- Closes the underside of a pocket torch, and comes off when the user changes the cells. A child must not open it without a tool.
- Datum: x from the torch's rear end, z up from its underside, mm.
- Opening: x 1 to 80.6, 23 wide as far as x 44, then narrowing to 21.2, nose corners of radius 4.5. It is 1.5 deep, with a ledge above.
- Rear wall: a slot 8.4 wide, z 1.5 to 2.7.
- Bosses with 1.4 mm pilot holes, their ends at z 1.5, at (30.75, −6.5) and (74, 0).
- Two CR2032 cells, plus face down at z 2.3, centred at x 19.5 and 42. Spring contacts push each down with 2 N.
- Circuit board, 0.8 mm FR4, underside at z 2.3, staked to two posts in the housing at (59.2, ±7.8); a finger presses its switch at x 59.2 with up to 5 N. Round the switch the button's silicone foot, a ring 10.9 mm across, 1.1 mm wide and 3 mm high, is squeezed 0.5 mm against the board's top.
- The torch slides over its holder on this face, so nothing may stand below z 0.
- 50,000 a year; splashes.

A snap cover could be opened by a child, so this one hooks in at the rear and takes two screws. The hook is a tongue, 8 mm wide and 1 mm thick, that enters the slot. Both screws are countersunk to stay above the sliding face. The one between the cells takes the contacts' push, and the other holds the nose down.

The plate is 1.5 mm thick, to fill the opening's depth, and 0.2 mm smaller all round. It is flat and has no undercuts, so two plain mould halves make it by injection moulding, in PC-ABS for toughness.

Each cell lies on a raised cross, 0.8 mm high, which brings its face to z 2.3. The cross reads as a plus sign and shows which way up the cell goes. A small boss ends 0.1 mm under the board at x 59.2. The board's posts, 15.6 mm apart, carry the button's foot and the first of the finger's push. 5 N bends a strip of the board 12 mm wide (20,000 MPa, second moment 0.51 mm⁴) by 5 × 15.6³ / (48 × 20,000 × 0.51) = 0.04 mm. The foot, in silicone of about 2.5 MPa, presses all the time with 2.5 × π × 10.9 × 1.1 × 0.5 / 3 = 16 N. Spread round its ring, that bends the strip about 0.7 times as far as in the middle, so by 0.7 × 16 / 5 × 0.04 = 0.09 mm. Together they would make 0.13 mm, so under a hard push the board comes to rest on the boss, and the cover takes what is left of the 5 N. The boss also backs the board if a stake lets go.

The model, in OpenSCAD:

```openscad
// Cover.

$fn = 96;

WALL = 1.5;
RIB = 1.0;
PLAY = 0.2;
DRAFT = 1;
RIB_DRAFT = 0.5;
SLIP = 0.1;
BODY = [[0, 12.5, 0], [44, 12.5, 300], [81.6, 11.6, 5.5]];  // x, half width, corner radius
BUTTON_X = 59.2;
SCREW_D = 1.7;
SCREW_HEAD = 3;
TONGUE_W = 8;  // the cover hooks into the rear wall
TONGUE_L = 3;
STAKE_D = 2.8;
CELLS_X = [19.5, 42];  // each lies plus face down on a cross on the cover
CELL_Z = 2.3;
PLUS_L = 15;
MIDDLE_X = (CELLS_X[0] + CELLS_X[1]) / 2;
SCREWS = [[MIDDLE_X, -6.5], [74, 0]];  // one takes the leaves' push, and one holds the nose
BOARD_Z = 2.3;
eps = 0.01;

function unit(v) = v / norm(v);

// The points of a convex corner p between its neighbours a and b, counterclockwise.
function corner(a, p, b, radius, steps = $fn / 4) =
    radius == 0 ? [p] :
    let (
        u = unit(a - p),
        v = unit(b - p),
        half = acos(u * v) / 2,
        centre = p + unit(u + v) * radius / sin(half),
        start = p + u * radius / tan(half) - centre,
        from = atan2(start[1], start[0]),
        sweep = 180 - 2 * half
    )
    [for (i = [0 : steps])
        centre + radius * [cos(from + sweep * i / steps), sin(from + sweep * i / steps)]];

// A symmetric outline from its rows.
module plan(rows, inset) {
    n = len(rows);
    points = concat(
        [for (row = rows) [row[0], -row[1]]],
        [for (i = [n - 1 : -1 : 0]) [rows[i][0], rows[i][1]]]
    );
    radii = concat(
        [for (row = rows) row[2]],
        [for (i = [n - 1 : -1 : 0]) rows[i][2]]
    );
    count = 2 * n;
    offset(delta = -inset)
        polygon([
            for (i = [0 : count - 1])
                each corner(points[(i + count - 1) % count], points[i],
                            points[(i + 1) % count], radii[i])
        ]);
}

// The plate, drafted towards its outer face.
module plate() {
    hull() {
        translate([0, 0, WALL])
            mirror([0, 0, 1])
                linear_extrude(eps)
                    plan(BODY, RIB + PLAY);
        linear_extrude(eps)
            plan(BODY, RIB + PLAY + WALL * tan(DRAFT));
    }
}

// Drafted ribs about the points, from the cover's inner face to height tip.
module pad(points, length, width, tip) {
    height = tip - WALL;
    draft = 2 * height * tan(RIB_DRAFT);
    for (p = points)
        translate([p[0], p[1], WALL])
            linear_extrude(height, scale = [1 - draft / length, 1 - draft / width])
                square([length, width], center = true);
}

module stake() {
    height = BOARD_Z - SLIP - WALL;
    translate([BUTTON_X, 0, WALL])
        cylinder(h = height, r1 = STAKE_D / 2, r2 = STAKE_D / 2 - height * tan(RIB_DRAFT));
}

// A through hole with a 90 degree countersink in the outer face.
module screw_hole() {
    translate([0, 0, -eps]) {
        cylinder(h = WALL + 2 * eps, d = SCREW_D + 1.5 * PLAY);
        cylinder(h = SCREW_HEAD / 2 + eps, r1 = SCREW_HEAD / 2 + eps, r2 = 0);
    }
}

module cover() {
    cells = [for (x = CELLS_X) [x, 0]];
    difference() {
        union() {
            plate();
            pad([[PLAY + TONGUE_L / 2, 0]], TONGUE_L, TONGUE_W, WALL + RIB);
            pad(cells, PLUS_L, RIB, CELL_Z);
            pad(cells, RIB, PLUS_L, CELL_Z);
            stake();  // backs the board under the switch
        }
        // the screws enter from the outer face
        for (p = SCREWS)
            translate(p)
                screw_hole();
    }
}

cover();
```
